A brace for the lower corners of a bedroom dresser, where a rail meets a side panel.

- Datum: the line where the rail's inner face and the panel's inner face would meet, at 90 degrees. x runs along the rail, y along the panel.
- Rail: 60 high and at least 19 thick. Panel: 18 thick plywood. Both faces are free for at least 150 from the corner, apart from the post.
- A post fills the corner itself, out to x = 22, y = 19.
- Drawer slides run just above the rail's top edge, so the brace stays within the rail's height.
- Load: dragging the full dresser puts about 230 N sideways on each foot, and the corner must stay square in plan.
- It is fitted from inside the case, with a driver, after the top is on.
- Four corners a dresser, 1200 a year, all alike if possible.

A brace across the corner keeps rail and panel square, and it has to pass the post. I use maple 25 thick, routed from a sawn blank, with the grain running diagonally from wall to wall so that the strut is loaded along it.

The heel is cut off on a line from 60 on one wall to 60 on the other. The post's corner reaches only 22 + 19 = 41 on that measure, so it clears by 13. The strut is 35 wide.

Each end has a flat face 50 long against its wall, for glue. An ear 26 thick gives the screw a seat parallel to the wall, so a 4 x 40 screw goes in square, 97 from the corner, and takes 14 in the rail or panel without coming through. Its head is countersunk. The inside corners beside the ears have a 6 mm radius for the cutter. The block is symmetrical, so one shape fits every corner.

CAD program (CadQuery, mm):

```python
"""Corner block. The origin is on the brief's corner line, at mid-thickness.
The finished block is turned 45 degrees from the brief's axes, so that its grain runs along x."""

import cadquery as cq

LONG_CSK_D, LONG_CSK_CLEAR = 4, 4.5
CORNER_T, CORNER_LEG, CORNER_HEEL, CORNER_EAR, CORNER_SCREW, CORNER_FILLET = 25, 110, 60, 26, 97, 6
RIGHT = (1, 0, 0)
REAR = (0, 1, 0)

DIAGONAL = 45  # a corner block's grain runs across the corner
CORNER_SEATS = [
    cq.Plane(origin=(0, CORNER_EAR, 0), xDir=RIGHT, normal=REAR),
    cq.Plane(origin=(CORNER_EAR, 0, 0), xDir=REAR, normal=RIGHT),
]

half = [(CORNER_HEEL, 0), (CORNER_LEG, 0), (CORNER_LEG, CORNER_EAR), (CORNER_LEG - CORNER_EAR, CORNER_EAR)]
block = (
    cq.Workplane("XY")
    .polyline(half + [(y, x) for x, y in reversed(half)])
    .close()
    .extrude(CORNER_T / 2, both=True)
    .edges("|Z")
    .edges(cq.selectors.BoxSelector((1, 1, -1), (CORNER_SCREW, CORNER_SCREW, 1)))
    .fillet(CORNER_FILLET)
)
for seat in CORNER_SEATS:
    block = (
        block.copyWorkplane(cq.Workplane(seat))
        .moveTo(CORNER_SCREW, 0)
        .cskHole(LONG_CSK_CLEAR, 2 * LONG_CSK_D, 90)
    )

result = block.rotate((0, 0, 0), (0, 0, 1), DIAGONAL)
```
